A flow meter of 130 g has to be mounted on the flat front wall of a drone's spray tank. The tank is HDPE with a wall of 2.6 mm, and it must not be pierced. The meter has two ears 4.6 mm thick, with holes for 2.9 mm thread-forming screws 48 mm apart, 24 mm either side of its centre; the screws are 13 mm long. In flight the load reaches 3.7 g, plus the tug of four 8 mm hoses. The fixing meets pesticides and washing and must let the meter be replaced. Plan for 20,000 a year.

Since no hole may go through the tank, the fixing is welded on, and that settles the material: HDPE, like the tank.

The meter's own load is only 0.13 x 9.81 x 3.7 = 5 N, so the screws' bite decides the shape. A 13 mm screw passes 4.6 mm of ear and needs 8.4 mm of plastic. Two bosses 10 mm high have 2.5 mm pilot holes 9 mm deep. That leaves 1 mm of closed floor, and the screw can't reach the tank.

A plate of 62 x 24 mm and 2.5 mm thick joins the bosses. It fixes their spacing and gives a broad weld face that spreads the hoses' tug over the tank's wall.

The bosses are about 7 mm across, enough to hold the thread without a thick lump that would sink. Everything draws in one direction, so a simple two-part mould makes it.

CAD program (build123d, mm):

```python
"""Meter pad."""

from build123d import *

DRAFT = 1.0
WALL = 2.5
PILOT = 2.5  # for 2.9 thread-forming screws
BOTH = (1, -1)
METER_PAD = 10
METER_SCREW = 24


def rect(x0, x1, y0, y1, r=0):
    with BuildSketch() as sketch:
        with Locations(((x0 + x1) / 2, (y0 + y1) / 2)):
            RectangleRounded(abs(x1 - x0), abs(y1 - y0), r) if r else Rectangle(abs(x1 - x0), abs(y1 - y0))
    return sketch.sketch


def disc(d, at=(0, 0)):
    with BuildSketch() as sketch:
        with Locations(at):
            Circle(d / 2)
    return sketch.sketch


def prism(sketch, z0, z1, draft=0, at=Plane.XY):
    """A sketch extruded from z0 to z1 of a plane, narrowing by draft on the way."""
    solid = Solid.extrude(sketch.face(), (0, 0, z1 - z0))
    if draft:
        solid = solid.draft(solid.faces().sort_by(Axis.Z)[1:-1], Plane((0, 0, 0), z_dir=(0, 0, z1 - z0)), draft)
    return (at.location if isinstance(at, Plane) else at) * Pos(0, 0, z0) * solid


def pad(sketch, z0, z1, draft=0, at=Plane.XY, mode=Mode.ADD):
    add(prism(sketch, z0, z1, draft, at), mode=mode)


def pocket(sketch, z0, z1, draft=0, at=Plane.XY):
    pad(sketch, z0, z1, draft, at, Mode.SUBTRACT)


with BuildPart() as plate:
    pad(rect(-METER_SCREW - 7, METER_SCREW + 7, -12, 12, 4), 0, WALL, 2)
    for k in BOTH:
        pad(disc(7.2, (k * METER_SCREW, 0)), 1, METER_PAD, DRAFT)
        pocket(disc(PILOT, (k * METER_SCREW, 0)), METER_PAD, 1, 0.6)

result = plate.part
```
